Holds a radial fan from above, inside a round air chamber.

Datum: the fan's upright axis and the top face of its motor.
- The motor has four M4 threads on a 29 mm radius, at 45, 135, 225 and 315 degrees. Its lead leaves upward on the axis and is 5 mm thick.
- Four pillars end level with the motor's face, on a 156 mm radius at the same angles, each with an M4 thread. They stand on rubber mounts.
- The fan weighs 1.4 kg and hangs below. Allow five times its weight for door sills. Torque is 0.25 N m.
- Sag at rest under 1 mm, as the impeller runs over a fixed inlet.
- Air rises past this part, so it should cover little of the section.
- Chamber: 175 mm inside radius.
- 300 a year.

Motor face and pillar ends are level, so a flat plate does the whole job and only needs laser cutting. It is a disc of 48 mm radius over the motor with four arms 26 mm wide, which leave the rest of the chamber open to the air.

Each arm carries a quarter of the fan, 3.4 N, over 108 mm. In 3 mm aluminium that is 3.4 × 108 / (26 × 3² / 6) = 9.4 MPa at rest and 47 at a sill, where 5052-H32 yields at about 190. As a plain cantilever the arm sags 0.35 mm, within the 1 mm allowed.

All eight screw holes are 4.5 mm. A 20 mm hole in the middle lets the lead out. The arms end at 169 mm radius, 6 mm inside the chamber wall.

The model, in CadQuery:

```python
"""Fan spider."""

import math
import cadquery as cq

DECK_T = 3
CLEAR = {3: 3.4, 4: 4.5, 5: 5.5, 6: 6.6}  # ISO 273 medium


def sin(a):
    return math.sin(math.radians(a))


def cos(a):
    return math.cos(math.radians(a))


def around(r, angles):
    return [(r * sin(a), -r * cos(a)) for a in angles]


DIAGONAL = (45, 135, 225, 315)
BUFFERS = around(156, DIAGONAL)
FAN_SCREWS = around(29, DIAGONAL)

outline = cq.Workplane("XY").circle(48).extrude(DECK_T)
for angle in DIAGONAL[:2]:
    outline = outline.union(
        cq.Workplane("XY").slot2D(2 * 156 + 26, 26, angle).extrude(DECK_T)
    )

result = (
    outline.faces(">Z")
    .workplane(origin=(0, 0, 0))
    .pushPoints(BUFFERS + FAN_SCREWS)
    .hole(CLEAR[4])
    .faces(">Z")
    .workplane(origin=(0, 0, 0))
    .hole(20)
)
```
